Holds the two cells and the power switch on top of a robot car. Datum: middle of its underside, x along the cells.
- Deck: 4 mm plate with M3 holes at x -27.5 and 12.5, y -13.6 and 11.
- Cells: two protected button-top 18650s side by side, 65 to 70 long, up to 18.7 across, lifted out by hand. A reversed cell must not connect.
- Contacts: 0.5 mm plates, one across both cells at -x (32.4 wide), two single ones (12 wide) at the other end. Each has shoulders 6.5 above its foot. Springs push each cell with 7.9 N at 68 long and 10.8 N at 70.
- Slide switch: 12.7 x 6.4 x 6.6, lever 3.6 wide, travel 2.2, worked from the +x end. Two 1.3 mm leads leave there too.
- Lid: meets the box 13 up, where its sides are rebated to 41.1 apart, 1.15 high, for a lip. Its 9 mm wide latch enters the -x end wall at z 18.8 to 19.9, with a barb 0.55 higher from x -45.6 outward. It must dip 0.5 to open and needs room for 0.9; the lid then slides 2 mm to +x and lifts off. Its +x end has a window, 5.4 x 1.8, centred at z 17.2.
- Room 100 x 50 x 30.
- 40,000 a year.

So many seats in one piece call for injection moulding, in ABS, which also lets me heat-stake contacts and switch without screws.

The box is 93 x 43 with a 2 mm floor and walls of 1.5 to 2, drafted 0.6 degrees. At the 13 mm seam the cells stand 8 mm proud, enough to grip. Only the -x end wall rises to full height, to hold the latch window. A post at the other end hooks the lid.

Deck screws are countersunk into the floor, and 0.5 mm ribs keep the cells off their heads. The contacts stand in guides on 1.5 mm ledges, clear of the floor's R1 fillet. The guides reach 1.8 from the wall, so they stop the flat end of a reversed cell but let a button through.

Lugs on the guides are melted over the contacts' shoulders and the switch in one stroke. A slide at each end of the tool forms the latch window, the lever's notch, the lead slot and the hook.

The part in CadQuery (millimetres):

```python
"""Battery box. As it stands in the car; before it is staked, its lugs stand upright."""

import math
import cadquery as cq

DRAFT = 0.6
M3_HOLE = 3.4
SUNK_HEAD = (6.72, 1.86, 2)
BOX_L, BOX_W, BOX_H = 93, 43, 22.5
BOX_WALL = 1.5
SIDE_WALL = 1.7
BOX_FLOOR = 2
BOX_SEAM = 13
BOX_R = 1.5
BOX_FILLET = BOX_FLOOR / 2
RIB_FILLET = BOX_FLOOR / 4
BOX_PLAY = 0.2  # between its moulded and stamped pieces
BOX_END = 2 - BOX_L / 2  # inner face of the tall end wall
BOX_SCREWS = [(x, y) for x in (-27.5, 12.5) for y in (-13.6, 11)]
BOX_SCREW_SUNK = 0.1
RIB_T, PARTITION_T, GUIDE_T, GUIDE_H = 1.1, 1.5, 1.2, 6.5
LEDGE_H = 1.5  # the contacts stand on ledges in their guides, clear of the floor's fillet
CONTACT_Z = BOX_FLOOR + LEDGE_H
LUG_L, LUG_T, LUG_H = 1.6, 0.9, 2  # heat-staked to half this height over the contacts and the switch
LIP_T = 0.6
LIP_H = 1
LATCH_W, LATCH_Z, LATCH_H, LATCH_DIP = 9, 18.8, 1.1, 0.9  # the tongue may dip this far; its barb needs 0.5
LEAD_IN = 0.8
HOOK_W, HOOK_H, HOOK_Z = 5, 1.4, 16.5
CELL_D, CELL_L, CELL_Y = 18.5, 68, 10.2  # protected button-top 18650; the bay takes 65 to 70 long and 18.7 across
SADDLES, SADDLE_H = (-33, -22, 7, 18), 0.5  # ribs that keep the cells off the screws' heads
CONTACT_T = 0.5
CONTACT_W = 12
PIP_H = 0.6
SPRING_FITTED = 6.5
BRIDGE_X = BOX_END + 0.12  # the wall leans in by its draft
PARTITION_X = BRIDGE_X + 2 * CONTACT_T + SPRING_FITTED + CELL_L + PIP_H
SWITCH_L = 12.7
SWITCH_D = 6.4
SWITCH_H = 6.6
SWITCH_TRAVEL = 2.2
LEVER_W, LEVER_H = 3.6, 3
SWITCH_X, SWITCH_Y, SWITCH_Z = BOX_L / 2 - BOX_WALL - 0.1, 10, BOX_SEAM - SWITCH_H / 2
LEAD_Y, LEAD_Z = -14, 4.6


def box_plan(z):
    plan = cq.Sketch().rect(BOX_L, BOX_W).vertices().fillet(BOX_R)
    return cq.Workplane("XY", origin=(0, 0, z)).placeSketch(plan)


def box_roof():
    """The outer shape above the seam, shared by the lid and the tall end wall."""
    roof = box_plan(BOX_SEAM).extrude(BOX_H - BOX_SEAM, taper=DRAFT)
    return roof.faces(">Z").edges().fillet(BOX_R - 0.2)


def box_room(start, end, wall, depth, radius):
    """A drafted room between two x, from the seam down, rounded in every corner."""
    return (
        cq.Workplane("XY", origin=((start + end) / 2, 0, BOX_SEAM))
        .rect(end - start, BOX_W - 2 * wall)
        .extrude(depth, taper=DRAFT)
        .edges("not >Z")
        .fillet(radius)
    )


def flared(plane, origin, length, width, depth, angle):
    """A rectangular opening that widens along its depth, with sharp corners."""
    flare = 2 * abs(depth) * math.tan(math.radians(angle))
    return (
        cq.Workplane(plane, origin=origin)
        .rect(length, width)
        .workplane(offset=depth)
        .rect(length + flare, width + flare)
        .loft(ruled=True)
    )


staked = True

inner_y, inner_x = BOX_W / 2 - SIDE_WALL, BOX_L / 2 - BOX_WALL
floor = cq.Workplane("XY", origin=(0, 0, BOX_FLOOR)).plane
slot, pocket = CONTACT_T + BOX_PLAY, SWITCH_D + BOX_PLAY / 2
lean = (BOX_SEAM - BOX_FLOOR) * math.tan(math.radians(DRAFT))
# Guides beside each edge of the contacts and the switch: the wall's x, the way out of it, the guide's y, and its side
contact_guides = [(wall, way, y + side * (CONTACT_W + BOX_PLAY) / 2, side) for wall, way in ((BRIDGE_X, 1), (PARTITION_X, -1))
                  for y in (-CELL_Y, CELL_Y) for side in (-1, 1) if way < 0 or y * side > 0]
switch_guides = [(SWITCH_X, -1, SWITCH_Y + side * (SWITCH_L + BOX_PLAY) / 2, side) for side in (-1, 1)]

box = box_plan(BOX_SEAM).extrude(-BOX_SEAM, taper=DRAFT).faces("<Z").edges().fillet(0.8)

# the tall end wall, its inner face drafted
wall_h = BOX_H + 1 - BOX_SEAM
end_wall = (
    cq.Workplane("XZ")
    .polyline([
        (-BOX_L / 2 - 1, BOX_SEAM),
        (BOX_END, BOX_SEAM),
        (BOX_END - wall_h * math.tan(math.radians(DRAFT)), BOX_SEAM + wall_h),
        (-BOX_L / 2 - 1, BOX_SEAM + wall_h),
    ])
    .close()
    .extrude(BOX_W, both=True)
)
box = box.union(box_roof().intersect(end_wall))

for start, end in ((BOX_END, PARTITION_X + lean), (PARTITION_X + PARTITION_T - lean, inner_x)):  # bays for the cells and the switch
    box = box.cut(box_room(start, end, SIDE_WALL, BOX_FLOOR - BOX_SEAM, BOX_FILLET))

# the seam's lip
corners = [(0, 0), (LIP_T, 0), (LIP_T - 0.02, LIP_H - 0.3), (LIP_T - 0.25, LIP_H), (0.02, LIP_H)]
lip = (
    cq.Workplane("YZ", origin=(BOX_END - 0.2, 0, 0))
    .polyline([(inner_y + a, BOX_SEAM + b) for a, b in corners])
    .close()
    .extrude(inner_x - BOX_END)
)
box = box.union(lip).union(lip.mirror("XZ"))

# the post that hooks the lid
post = (
    cq.Workplane(floor)
    .center(inner_x - 0.55, 0)
    .rect(1.3, HOOK_W + 1)
    .extrude(HOOK_Z + HOOK_H + 0.1 - BOX_FLOOR, taper=DRAFT)
)
hook = (
    cq.Workplane("YZ", origin=(inner_x - 0.5, 0, HOOK_Z + HOOK_H / 2))
    .rect(HOOK_W, HOOK_H)
    .extrude(1.8, taper=2)
    .faces(">X")
    .edges("|Z")
    .chamfer(LEAD_IN)
)
box = box.union(post).union(hook)

# ribs that hold the contacts, the cells and the switch
for guides, gap, top, lug in (
    (contact_guides, slot, CONTACT_Z + GUIDE_H, (-0.3, LUG_L)),
    (switch_guides, pocket, BOX_SEAM, (SWITCH_D / 2 - LUG_L, SWITCH_D / 2 + LUG_L)),
):
    corners = [(-0.6, 0), (gap, 0), (gap, -1.1), (gap + RIB_T, -1.1), (gap + RIB_T, GUIDE_T), (-0.6, GUIDE_T)]
    ribs = cq.Workplane(floor)
    for wall, way, y, side in guides:
        ribs = ribs.polyline([(wall + way * a, y + side * b) for a, b in corners][::way * side]).close()
    box = box.union(ribs.extrude(top - BOX_FLOOR, taper=DRAFT))
    lugs = (
        cq.Workplane("XY", origin=(0, 0, top))
        .pushPoints([(wall + way * sum(lug) / 2, y + side * (GUIDE_T - LUG_T * staked) / 2) for wall, way, y, side in guides])
        .rect(lug[1] - lug[0], 2 * LUG_T if staked else LUG_T)
        .extrude(LUG_H / 2 if staked else LUG_H)
    )
    box = box.union(lugs)

ledges = (
    cq.Workplane(floor)
    .pushPoints([(wall + way * slot / 2, y - side * 0.3) for wall, way, y, side in contact_guides])
    .rect(slot + 0.6, RIB_T + 0.1)
    .extrude(LEDGE_H, taper=DRAFT)
)
box = box.union(ledges)

cell_rib = cq.Workplane(floor).center(-7, 0).rect(50, 1.4).extrude(CELL_D / 2, taper=DRAFT)
box = (
    box.union(cell_rib)
    .edges(cq.selectors.BoxSelector((-33, -1, BOX_FLOOR - 0.1), (19, 1, BOX_FLOOR + 0.1)))
    .fillet(RIB_FILLET)
)

saddles = (
    cq.Workplane(floor)
    .pushPoints([(x, y) for x in SADDLES for y in (-CELL_Y, CELL_Y)])
    .rect(RIB_T, 8)
    .extrude(SADDLE_H, taper=5)
)
switch_ledge = (
    cq.Workplane(floor)
    .center(SWITCH_X - SWITCH_D / 2 + 0.3, SWITCH_Y)
    .rect(SWITCH_D + 0.6, RIB_T + 0.1)
    .extrude(BOX_SEAM - SWITCH_H - BOX_FLOOR, taper=DRAFT)
)
box = box.union(saddles).union(switch_ledge)

# notch for its lever
box = box.cut(flared("XY", (inner_x + 1, SWITCH_Y, SWITCH_Z - LEVER_H / 2 - 0.3), 2.4, LEVER_W + SWITCH_TRAVEL + 1, SWITCH_H, 3))

# the leads leave here
box = box.cut(cq.Workplane("YZ", origin=(inner_x - 0.3, LEAD_Y, LEAD_Z)).slot2D(4, 2).extrude(3, taper=-2))

for x, step in ((BOX_END + 0.2, 0), (BOX_END - 0.9, 0.7)):  # latch window, stepped for the barb
    height = LATCH_DIP + LATCH_H + step
    box = box.cut(flared("YZ", (x, 0, LATCH_Z - LATCH_DIP + height / 2), LATCH_W + 2 * BOX_PLAY + step / 2, height, -3, 2))

box = (
    box.copyWorkplane(cq.Workplane(floor))
    .pushPoints(BOX_SCREWS)
    .cskHole(M3_HOLE, SUNK_HEAD[0] + 2 * BOX_SCREW_SUNK, 90, BOX_FLOOR)
)

result = box
```
